In a robot's wheel suspension, a coil spring of 28 mm outside diameter and 2.2 mm wire surrounds an upright 12 mm steel rod. This part hangs on the rod against the deck's flat underside, seats the spring's upper end, keeps the coils off the rod and backs a rubber buffer 20 mm across and 6 mm thick.

The spring's lower seat is on a swinging arm, 118 mm below the deck when level. The arm's pivot is 133 mm ahead of the rod and 5 mm above that seat, and the buffer must stop the arm at 12° up. The spring then presses with 67 N and the buffer with up to about 200 N. The place is dry but dusty, and 3,000 are needed a year.

The length follows from the stop. At 12° the seat's plane, taken at the buffer's far edge 143 mm from the pivot, has risen to about 88 mm below the deck. Less 6 mm of buffer, that leaves 82 mm.

I turn it from acetal rod, which slides on steel without grease and needs no coating. The 12.3 mm bore slips over the rod. The barrel is 20 mm across: it matches the buffer and, with the arm level, leaves 1.8 mm all round inside the coils, which are 23.6 mm inside. At 12° the lower seat has swung 1.9 mm toward the pivot, so at the end of the stroke the lowest coils can rub on the far side of barrel and buffer. A flange 29 mm across and 3 mm thick covers the whole end coil.

The buffer's force runs up the barrel: 200 N on the 136 mm² of its end is 1.5 MPa. The tilted arm meets the buffer at its far edge, 10 mm off the axis, and those 2,000 N·mm on the barrel's section modulus of 673 mm³ add 3 MPa of bending. Acetal yields at about 60 MPa, so the plastic is still hardly loaded. A 1 mm chamfer at the free end leads the spring on. All of it is round about one axis, so it suits bar turning.

The model, in CadQuery:

```python
"""Spring guide. Seats and guides the spring; its end backs the buffer. Drawn upside down: z = 0 is the face against the deck, and the barrel points up."""

import math
import cadquery as cq

DECK_Z = 198
WHEEL_D = 170
AXLE_Z = WHEEL_D / 2
PIVOT_Y = -78
BUMP = 12
CARRIER_LOW = 70
TAIL_T = 12
ROD_Y = 55
BUFFER_T = 6
SEAT_T = 3
SPRING_SEAT = (29, 2)
cos = lambda a: math.cos(math.radians(a))
tan = lambda a: math.tan(math.radians(a))
TAIL_TOP = CARRIER_LOW + TAIL_T
SPRING_Z = TAIL_TOP - SPRING_SEAT[1]
GUIDE_D = 20
GUIDE_BORE = 12.3
GUIDE_SEAT = 29
GUIDE_L = round(DECK_Z - BUFFER_T - AXLE_Z + (AXLE_Z - SPRING_Z) / cos(BUMP) - (ROD_Y + GUIDE_D / 2 - PIVOT_Y) * tan(BUMP))  # the buffer meets the swinging arm at 12 degrees up

guide = (
    cq.Workplane("XY")
    .circle(GUIDE_SEAT / 2)
    .extrude(SEAT_T)
    .union(cq.Workplane("XY").circle(GUIDE_D / 2).extrude(GUIDE_L))
    .faces(">Z")
    .edges()
    .chamfer(1)
    .faces(">Z")
    .workplane()
    .hole(GUIDE_BORE)
)

result = guide
```
